Twenty-eight magnets are glued inside a motor's steel rotor ring. They pull at each other strongly, and something must space them until the glue has set. It stays in the motor.

- **Datum:** the top of a lip inside the ring, z = 0, on the rotor's axis.
- **Ring:** bore 66.6 mm; the lip's bore is 65.6 mm.
- **Magnets:** 5.8 mm wide, 18 mm long, evenly spaced, with inner faces on a 62.8 mm circle. They slide in from above, and their lower ends must stand at z = 2.
- **Stator:** 62 mm across, fixed, inside the magnets.
- **In service:** 5,300 rpm, a hot motor, water and chemicals.
- **Output:** 5,000 a year.

The part has to go in first, set the magnets' height and keep them apart. So it is a comb: a rim 2 mm high that lies on the lip, with 28 upright teeth.

The rim runs from 63.4 to 66.4 mm across. It drops into the ring's bore with 0.1 mm a side and clears the stator by 0.7 mm a side. The gaps between teeth are 5.9 mm wide at their foot, 0.1 mm more than a magnet. Each tooth stands 10 mm above the rim, so it guides the magnet over more than half its length. The last millimetre is pointed, to steer the magnet in against its neighbours' pull.

Glass-filled nylon is stiff enough for teeth little more than 1 mm thick, isn't magnetic and stands the heat. Injection moulding makes the comb in one shot, parted at the flat face; the teeth taper by 0.5° to leave the mould.

CAD program (FreeCAD, mm):

```python
"""Magnet cage. A comb ring that goes in first; the magnets slide down between its pointed teeth."""

import math

import FreeCAD as App
import Part
from FreeCAD import Vector

RING_BORE = 66.6
POLES = 28
MAGNET_W = 5.8
CAGE_H = 2
CAGE_TOOTH_H = 9
CAGE_POINT_H = 1
CAGE_D = 66.4
CAGE_BORE = 63.4

tooth_top = CAGE_H + CAGE_TOOTH_H
point_top = tooth_top + CAGE_POINT_H
tooth_inset = CAGE_TOOTH_H * math.tan(math.radians(0.5))
point_inset = tooth_inset + CAGE_POINT_H * math.tan(math.radians(15))

# Rim and teeth as one ring, narrowing towards the points
r_in = CAGE_BORE / 2
r_out = CAGE_D / 2
profile = Part.makePolygon([
    Vector(r_in, 0, 0),
    Vector(r_out, 0, 0),
    Vector(r_out, 0, CAGE_H),
    Vector(r_out - tooth_inset, 0, tooth_top),
    Vector(r_out - point_inset, 0, point_top),
    Vector(r_in + point_inset, 0, point_top),
    Vector(r_in + tooth_inset, 0, tooth_top),
    Vector(r_in, 0, CAGE_H),
    Vector(r_in, 0, 0),
])
ring = Part.Face(profile).revolve(Vector(0, 0, 0), Vector(0, 0, 1), 360)

# Magnet slots, widening upwards between the teeth
x = RING_BORE / 2 - 3
w = (MAGNET_W + 0.1) / 2
section = Part.makePolygon([
    Vector(x, -w, CAGE_H),
    Vector(x, w, CAGE_H),
    Vector(x, w + tooth_inset, tooth_top),
    Vector(x, w + point_inset, point_top),
    Vector(x, -w - point_inset, point_top),
    Vector(x, -w - tooth_inset, tooth_top),
    Vector(x, -w, CAGE_H),
])
slot = Part.Face(section).extrude(Vector(6, 0, 0))
slots = [slot.rotated(Vector(0, 0, 0), Vector(0, 0, 1), i * 360 / POLES) for i in range(POLES)]

cage = ring.cut(slots)

result = cage
Part.show(result)
```
